- Hangs a spinning blade on a lure's wire and turns with it.
- Datum: the wire's axis, midway along the part. The wire is straight, 0.8 mm thick, and goes in endwise at assembly.
- Blade: 0.5 mm copper with a 3.5 mm hole, its edge 1.2 mm from the blade's nose. It must go on before the wire does, never come off afterwards, and swing freely between lying back along the wire and standing out at 45 degrees.
- Behind: a thrust face 1.7 mm across with a 1.1 mm bore.
- Room: 10 mm along the wire, 6 mm out from it.
- Load: blade drag of about 0.5 N, more at speed, and knocks on stones. It must not cock and bind.
- Fresh water; 300,000 a year.

Binding is the main risk, so the part has two eyes set well apart. They are each 1.6 mm long and span 8.5 mm over all. With 1.1 mm bores on the wire, the play of 0.3 mm lets the part cock only about 2 degrees. A single eye of that length would allow more than 10.

It is made from 0.4 mm brass C260 strip, stamped as a closed oval ring and folded double. Each fold becomes an eye, then the layers are pinched together on a pin beside it. With no open end, the wire cannot slip out.

The eyes measure 1.9 by 1.6 mm, 2.5 mm corner to corner, so the blade's hole passes over them. Once the wire is in, it closes the bow. The opening reaches 3.1 mm from the axis, leaving 2.7 mm beside the wire for the blade's 1.2 mm web.

The crown is 2.0 mm wide and 0.82 mm thick, far more than drag needs, to take knocks.

The model, in FreeCAD:

```python
"""Clevis."""

from math import acos, cos, pi, sin
import FreeCAD as App
import Part
from FreeCAD import Vector

BORE = 1.1  # runs on one wire
CLEVIS_L, CLEVIS_REACH, OPENING_L, OPENING_REACH = 8.5, 5.1, 5.3, 3.1
CLEVIS_T, NECK_R = 0.4, 0.5
CLEVIS_GAP = 0.02  # between the layers
NECK_ANGLE = acos((CLEVIS_GAP / 2 + CLEVIS_T + NECK_R) / (BORE / 2 + CLEVIS_T + NECK_R))


def bow_blank(length, reach):
    ellipse = Part.Ellipse(
        Vector(reach, BORE, 0), Vector(0, BORE, length / 2), Vector(0, BORE, 0)
    )
    back = Part.makePolygon([
        Vector(0, BORE, length / 2),
        Vector(-reach, BORE, length / 2),
        Vector(-reach, BORE, -length / 2),
        Vector(0, BORE, -length / 2),
    ])
    quarters = [
        Part.ArcOfEllipse(ellipse, -pi / 2, 0).toShape(),
        Part.ArcOfEllipse(ellipse, 0, pi / 2).toShape(),
    ]
    return Part.Face(Part.Wire(quarters + back.Edges)).extrude(Vector(0, -2 * BORE, 0))


def clevis_bow():
    return bow_blank(CLEVIS_L, CLEVIS_REACH).cut(bow_blank(OPENING_L, OPENING_REACH))


eye_in, eye_out = BORE / 2, BORE / 2 + CLEVIS_T
layer_in, layer_out = CLEVIS_GAP / 2, CLEVIS_GAP / 2 + CLEVIS_T
s, c = sin(NECK_ANGLE), cos(NECK_ANGLE)
neck_x = (eye_out + NECK_R) * s
end_x = neck_x + CLEVIS_REACH


def fold_blank(eye, layer, neck_r):
    def point(x, y):
        return Vector(x, y, -CLEVIS_L)

    mid_x = neck_x - neck_r * sin(NECK_ANGLE / 2)
    mid_y = layer + neck_r * (1 - cos(NECK_ANGLE / 2))
    outline = [
        Part.LineSegment(point(end_x, layer), point(neck_x, layer)),
        Part.Arc(point(neck_x, layer), point(mid_x, mid_y), point(eye * s, eye * c)),
        Part.Arc(point(eye * s, eye * c), point(-eye, 0), point(eye * s, -eye * c)),
        Part.Arc(point(eye * s, -eye * c), point(mid_x, -mid_y), point(neck_x, -layer)),
        Part.LineSegment(point(neck_x, -layer), point(end_x, -layer)),
        Part.LineSegment(point(end_x, -layer), point(end_x, layer)),
    ]
    wire = Part.Wire([curve.toShape() for curve in outline])
    return Part.Face(wire).extrude(Vector(0, 0, 2 * CLEVIS_L))


# the fold
clevis = fold_blank(eye_out, layer_out, NECK_R).cut(
    fold_blank(eye_in, layer_in, NECK_R + CLEVIS_T)
)
bow = clevis_bow()

result = clevis.common(bow)
Part.show(result)
```
